Four quarter-ring keys surround a round one on a toy robot's chest. This is the upper one.

Datum: the circuit board's front face at the pad's middle; depths are forwards.

- Window: radius 6.2 to 14.1 mm, its straight sides along the two diagonals, with 1.1 mm ribs to the next windows. It starts at depth 5.9 mm and narrows by 0.7 degrees a side. The sloping chest lies at about 17 mm depth at the inner edge and 14 mm at the outer; end flush.
- A 1.1 mm pin behind each outer window at radius 14.8 mm: seen from the front, here 8 degrees clockwise of its middle, in the others 24 degrees clockwise, or 8 or 24 degrees anticlockwise. The key must fit only here.
- Switch 10.1 mm above the datum: 6 x 6 mm, solder legs to 4.5 mm each side, stem tip at depth 5 mm, click at 0.5 mm, end at 1 mm.
- Screw bosses, 5.4 mm across, 12.3 mm up and to each side.
- 45 N must not reach the switch's end. No rattle.
- 100,000 a year.

The ribs beside the window are only 1.1 mm thick and shared with the next keys, so a flange can't go all round. It runs along the outer arc alone, 0.9 mm wide and 1 mm thick. One notch in it clears this window's pin. In any other window the pin meets solid flange, and the key won't seat.

Two legs carry a hard press. They continue the key's slanting side walls, about 7 mm to each side and 8.9 mm up, where they clear both the switch and the screw bosses. They stop 0.7 mm from the board, after the click at 0.4 mm and 0.2 mm before the switch's end. One leg alone would see 45 / 2.9 = 16 MPa at its tip of 2.9 x 1.0 mm.

An upright rib between two pockets presses the stem, and holds it in by 0.1 mm at rest against rattling. The key is injection moulded in ABS, with 1.1 mm side walls, 0.2 mm of play and a front that follows the chest's slope.

The part in build123d (millimetres):

```python
"""Up key. The origin is at the pad's middle, 12 mm behind the circuit board's front face; the front faces -y, and z is up."""

import math
from functools import cache
from build123d import *

FRONT = -1
PAST = 0.5  # the torso's axis lies this far behind y = 0
TORSO = ((0, 1.4), (12, 1.8), (22, 4), (29.3, 8.6), (34.2, 15.8), (36.4, 27), (34.5, 45), (30, 60), (23.8, 73), (17, 86))
PAD_Z, PAD_R, PAD_RISE = 55.5, 15.1, 0.6
KEY_OUT_R, KEY_IN_R, KEY_CENTRE_R, KEY_GAP, KEY_CORNER_R = 13.9, 6.4, 4.9, 1.5, 0.75
KEYS = {"centre": None, "right": 0, "up": 90, "left": 180, "down": 270}  # each key's way from the pad's middle; left and right as the child sees them
KEY_PLAY, KEY_WALL, KEY_FLANGE_W, KEY_FLANGE_T, KEY_REACH = 0.2, 1.1, 0.9, 1, 22
KEY_EDGE_R = 0.3
KEY_POCKET_R, KEY_FLOOR_R = 1, 0.5  # the corners of a key's pockets, at their mouth and round their floor
KEY_DRAFT = 0.7  # of the keys and their guides
GUIDE_Y = -17.9
KEY_BACK_Y = GUIDE_Y + KEY_FLANGE_T
KEY_STROKE = 0.7
KEY_LEG_W, KEY_LEG_R = 3, 11.3  # each leg's width, and an outer key's from the pad's middle
KEY_PIN_D = 1.1
KEY_PIN_R = 5.8
KEY_CODES = {"right": -24, "up": -8, "left": 8, "down": 24}  # each outer key clears only its own window's pin, this many degrees off its middle
MAIN_Y = -12  # the circuit board's front face


def contour(points, inset):
    """The face between a contour and its axis, set in by inset."""
    spots = [Vector(p) for p in points]
    closed = spots[-1].X == 0
    curve = Edge.make_spline(spots, [Vector(1, 0), Vector(-1, 0) if closed else (spots[-1] - spots[-2]).normalized()], scale=False)
    steps = [k / 16 for k in range(17)]
    with BuildSketch() as section:
        with BuildLine():
            edge = add(Edge.make_spline([curve @ t + Vector(0, 0, inset).cross(curve % t) for t in steps], [(curve % t) * curve.length for t in (0, 1)], parameters=steps, scale=False)).edge()
            top, bottom = edge @ 1, edge @ 0
            Polyline(top, *([] if closed else [(0, top.Y)]), *([(0, bottom.Y)] if spots[0].X else []), bottom)
        make_face()
    return section.face()


@cache
def turned(points, inset=0):
    """A contour revolved about z."""
    with BuildPart() as form:
        with BuildSketch(Plane.YZ):
            add(contour(points, inset))
        revolve(axis=Axis.Z)
    return form.part


def torso(inset, z=0):
    """The torso, with the floor at height z."""
    return Pos(0, PAST, z) * turned(TORSO, inset)


def across(y, way=FRONT):
    """The upright plane at y that looks along way; its y is the height."""
    return Plane((0, y, 0), x_dir=(-way, 0, 0), z_dir=(0, way, 0))


def key_outline(name, grow, rounded=True):
    """A key's outline at its back, about the pad's middle."""
    with BuildSketch() as outline:
        if KEYS[name] is None:
            Circle(KEY_CENTRE_R + grow)
        else:
            Circle(KEY_OUT_R + grow)
            Circle(KEY_IN_R - grow, mode=Mode.SUBTRACT)
            with Locations(Location(((KEY_GAP / 2 - grow) * math.sqrt(2), 0), -45)):
                Rectangle(PAD_R, PAD_R, align=Align.MIN, mode=Mode.INTERSECT)
            if rounded:
                fillet(outline.vertices(), KEY_CORNER_R + grow)
    return outline.sketch.rotate(Axis.Z, KEYS[name] or 0)


def key_prism(name, grow, y, z=0):
    """That outline drawn forward from y, with draft."""
    with BuildPart() as prism:
        with BuildSketch(across(y)):
            with Locations((0, z)):
                add(key_outline(name, grow))
        extrude(amount=KEY_REACH, taper=KEY_DRAFT)
    return prism.part


def key_pins(name, z=0):
    """The pins behind the guide that this key's flange is notched for."""
    radius, turns = (KEY_PIN_R, (45, 135)) if KEYS[name] is None else (KEY_OUT_R + KEY_FLANGE_W, (KEYS[name] + KEY_CODES[name],))
    return [(radius * math.cos(math.radians(a)), z + radius * math.sin(math.radians(a))) for a in turns]


def key_feet(name):
    """Where a key's two legs stand, about the pad's middle; each continues a wall of the key."""
    if KEYS[name] is None:
        return [Pos(0, s * (KEY_CENTRE_R - KEY_WALL / 2 - 0.1)) for s in (-1, 1)]
    return [Rot(0, 0, KEYS[name] + s * 45) * Pos(KEY_LEG_R, -s * (KEY_GAP + KEY_WALL) / 2) for s in (-1, 1)]


def key_cap(name):
    """A key before it is hollowed, about the pad's middle: its top follows the chest, its rounded edge leads it into its window, and a notched flange keeps it in."""
    with BuildPart() as cap:
        add(key_prism(name, 0, KEY_BACK_Y))
        add(torso(-PAD_RISE, -PAD_Z), mode=Mode.INTERSECT)
        fillet(cap.faces().filter_by(GeomType.REVOLUTION)[0].edges(), KEY_EDGE_R)
        with BuildSketch(across(KEY_BACK_Y)):
            add(key_outline(name, KEY_FLANGE_W))
            with Locations(*key_pins(name)):
                Circle(KEY_PIN_D / 2 + KEY_PLAY, mode=Mode.SUBTRACT)
            if KEYS[name] is not None:
                Circle(KEY_OUT_R - KEY_WALL / 2, mode=Mode.SUBTRACT)
                with Locations(Location((0, 0), 45)):
                    Rectangle(3 * PAD_R, KEY_GAP + 2, mode=Mode.SUBTRACT)
                    Rectangle(KEY_GAP + 2, 3 * PAD_R, mode=Mode.SUBTRACT)
        extrude(amount=KEY_FLANGE_T)
    return cap.part


def key_legs(name):
    """Two legs that land on the board after the click, and take a hard press off the switch."""
    with BuildPart() as legs:
        with BuildSketch(across(KEY_BACK_Y)):
            with Locations(*key_feet(name)):
                Rectangle(KEY_LEG_W, KEY_WALL)
        extrude(amount=KEY_BACK_Y + KEY_STROKE - MAIN_Y, taper=KEY_DRAFT)
    return legs.part


def key_pockets(name):
    """Two pockets from behind, rounded in every corner; the rib between them presses the switch."""
    with BuildPart() as pockets:
        with BuildSketch(across(KEY_BACK_Y)) as mouths:
            add(key_outline(name, -KEY_WALL, rounded=False))
            Rectangle(3 * PAD_R, KEY_WALL, rotation=KEYS[name] or 0, mode=Mode.SUBTRACT)
            fillet(mouths.vertices(), KEY_POCKET_R)
        extrude(amount=KEY_REACH, taper=KEY_DRAFT)
        add(torso(KEY_WALL + 0.2 - PAD_RISE, -PAD_Z), mode=Mode.INTERSECT)
        fillet(pockets.faces().filter_by(GeomType.REVOLUTION).edges(), KEY_FLOOR_R)
    return pockets.part


name = "up"

with BuildPart() as cap:
    add(key_cap(name))
    add(key_pockets(name), mode=Mode.SUBTRACT)
    add(key_legs(name))

result = cap.part
```
